A mobile robot's base has a thin plastic skirt with a contact bumper round its nose. This part takes a push on the bumper into the chassis, and carries a safety roller.

Datum: the floor under the base's centre; "ahead" is toward the nose.

- The bumper lies 52 to 68 mm high, from 175 mm ahead to the nose.
- Inside the skirt at 57 mm high: a superellipse, exponent 4, half-axes 246.3 across and 331.3 ahead.
- Chassis underside at 82 mm, with M8 fixing points at ±70, 303 ahead, and ±205, 163 ahead.
- Castors swivel about ±147, 232 ahead, sweeping a radius of 47 mm at 57 mm high, and 57 mm nearer the floor.
- The roller runs on the centre line, 265 ahead. Its post hangs from a face 57 mm high, with two M5 threads at 15 to one side, 259.5 and 270.5 ahead.
- Skirt posts, 8 mm across corners, pass at ±60, 166 ahead. A 13 mm screw head above 0, 195 ahead must be reached from below.
- Loads: 450 N level from the bumper; rarely 1,350 N upward from the roller.
- 50 a year.

The push comes in level, so a flat plate at the bumper's height takes it edge-on. I laser-cut it from 5 mm S235 steel: one outline, no bends, no tool. Its top lies 20 mm under the chassis, so a spacer 16 mm across and 20 mm long goes on each of the four M8 screws.

The edge follows the skirt 0.4 mm inside it, so the skirt is backed all round the nose after hardly any give. The plate runs back to 149 mm ahead of centre, past the bumper's ends.

The roller sets the thickness. Taken as a strip 117 mm wide between the two front fixings, 140 mm apart, the plate presses on each with 675 N. The roller's post stands 15 mm to one side, which lengthens the lever from 70 to 85 mm: 675 × 85 / 487 mm³ = about 118 MPa, against a yield of 235.

Two 110 mm holes clear the castors by 8 mm. Holes of 16 mm pass the skirt's posts and a driver for the screw above. The fixing holes are 9 mm for M8 and 5.5 mm for M5. Powder coating keeps rust off so near the floor.

CAD program (CadQuery, mm):

```python
"""Fender."""

import math
import cadquery as cq

BASE_Y = -59  # middle of the base and wheel axle
SKIRT_ROWS = [(32, 234, 234, 319, 319, 4), (38, 243, 243, 328, 328, 4), (50, 248, 248, 333, 333, 4), (90, 254, 254, 339, 339, 4)]
FAR = 2000


def polar(radius, degrees):
    return radius * math.cos(math.radians(degrees)), radius * math.sin(math.radians(degrees))


def both_sides(*corners):
    """Corners of the right half, and their mirror images."""
    return [*corners, *((-c[0], *c[1:]) for c in corners[::-1])]


def blend(knots, rows, s):
    """The row at s, on curves through the given rows that never overshoot them."""
    rates = [[(v - u) / (q - p) for u, v in zip(a, b)] for a, b, p, q in zip(rows, rows[1:], knots, knots[1:])]
    slopes = [rates[0], *([2 * p * q / (p + q) if p * q > 0 else 0 for p, q in zip(a, b)] for a, b in zip(rates, rates[1:])), rates[-1]]
    k = min(max(sum(s > p for p in knots) - 1, 0), len(rows) - 2)
    h = knots[k + 1] - knots[k]
    t = (s - knots[k]) / h
    return [(1 + 2 * t) * (1 - t) ** 2 * a + t * (1 - t) ** 2 * h * p + t * t * (3 - 2 * t) * b + t * t * (t - 1) * h * q
            for a, b, p, q in zip(rows[k], rows[k + 1], slopes[k], slopes[k + 1])]


def ring(z, left, right, front, back, n, count=32):
    """Points round one row; the first lies toward the back."""
    points = []
    for k in range(count):
        c, s = polar(1, 360 * (k + 5.5) / count)
        r = (abs(c) ** n + abs(s) ** n) ** (-1 / n)
        points.append(cq.Vector(r * c * (right if c > 0 else left), r * s * (back if s > 0 else front), z))
    return points


def sculpt(rows, wall=0.0, count=22):
    """A smooth solid lofted through rows; with wall, the room inside it."""
    knots = [0]
    for a, b in zip(rows, rows[1:]):
        knots.append(knots[-1] + math.hypot(b[0] - a[0], sum(abs(v - u) for u, v in zip(a[1:5], b[1:5])) / 4))
    net = [ring(*blend(knots, rows, knots[-1] * k / (count - 1))) for k in range(count)]
    sections = []
    for i, row in enumerate(net):
        below, above = net[max(i - 1, 0)], net[min(i + 1, count - 1)]
        row = [p - (row[(j + 1) % len(row)] - row[j - 1]).cross(above[j] - below[j]).normalized() * wall for j, p in enumerate(row)]
        if i in (0, count - 1):
            z = sum(q.z for q in row) / len(row)
            row = [cq.Vector(p.x, p.y, z) for p in row]
        edge = cq.Edge.makeSpline(row, periodic=True, parameters=list(range(len(row) + 1)))
        sections.append(cq.Wire.assembleEdges([edge]))
    return cq.Workplane(obj=cq.Solid.makeLoft(sections))


CASTORS = [(x, BASE_Y - 232) for x in (-147, 147)]
LIDAR_Y = -254
SKIRT_POSTS = [(x, -225) for x in (-60, 60)]
FENDER_Z, FENDER_T, FENDER_END, FENDER_SPACERS = 57, 5, -208, both_sides((70, -362), (205, -222))  # the steel plate behind the bumper
ROLLER_Y, ROLLER_WIDTH = -324, 16
ROLLER_POST = (12, 20, 7)
ROLLER_SCREW = 5.5
SKIRT_WALL, CASTOR_ROOM = 3, 59


def roller_screws():
    return [(ROLLER_WIDTH / 2 + 1 + ROLLER_POST[0] / 2, ROLLER_Y + way * ROLLER_SCREW) for way in (1, -1)]


def make_fender():
    """Fills the skirt's nose, so that a push on the bumper goes into the chassis.

    Its underside is z = 0, 57 mm above the floor. The nose points to -y, and the base's centre is at y = -59.
    """
    nose = (
        cq.Workplane("XY")
        .box(2 * FAR, FAR + FENDER_END, FAR - FENDER_Z, centered=(True, False, False))
        .translate((0, -FAR, FENDER_Z))
    )
    room = sculpt(SKIRT_ROWS, SKIRT_WALL + 0.4, 12).translate((0, BASE_Y, 0)).intersect(nose)
    plate = (
        room.faces("<Z").wires().toPending()
        .extrude(FENDER_T, combine=False)
        .translate((0, 0, -FENDER_Z))
    )
    for d, points in ((2 * CASTOR_ROOM - 8, CASTORS), (9, FENDER_SPACERS), (5.5, roller_screws()), (16, [*SKIRT_POSTS, (0, LIDAR_Y)])):
        plate = plate.cut(cq.Workplane("XY").pushPoints(points).circle(d / 2).extrude(FENDER_T))
    return plate


result = make_fender()
```
